A mower senses rain when a drop bridges two metal contacts on its deck. Design that contact; 30,000 are needed a year. The two sit 9 mm apart in a recess 1.2 mm deep, and their tops should be level with the deck around it. Each passes through a 3.2 mm hole in a plastic wall 2 mm thick. A lead joins it underneath, and sealing compound is poured round it there. It carries only a tiny sensing current, but stays wet for days and must not let hose water through.

Wet contacts with a voltage between them corrode, so I choose 304 stainless and passivate it. The pin is headed from 3 mm wire in one blow, the cheapest way to make a small headed piece in this number.

The head is 5.2 mm across and 1.2 mm high, which brings it level with the deck and covers the hole. Between the two heads 3.8 mm remain, a gap that a raindrop can bridge. The head's upper edge is rounded.

The shank is 10 mm long, so 8 mm stand out below the wall for the compound and the crimped lead. A groove, 2.5 mm in diameter and 1.2 mm wide, is rolled in just under the wall. The compound flows into it and keys the pin against being pulled or pushed out, which a smooth shank would leave to adhesion alone.

The model, in CadQuery:

```python
"""Rain pin."""

import cadquery as cq

RAIN_PIN = [(0, 1.2), (2.6, 1.2), (2.6, 0), (1.53, 0), (1.53, -9.6), (1.2, -10), (0, -10)]  # its lead is crimped on
RAIN_GROOVE = (2.5, -3.6, -2.4)  # keys the sealing compound under the wall

pin = (
    cq.Workplane("XZ")
    .polyline(RAIN_PIN)
    .close()
    .revolve(360, (0, 0), (0, 1))
    .edges(">Z")
    .fillet(0.5)
)

bore, z0, z1 = RAIN_GROOVE
groove = cq.Workplane("XY", origin=(0, 0, z0)).circle(4 / 2).circle(bore / 2).extrude(z1 - z0)

result = pin.cut(groove)
```
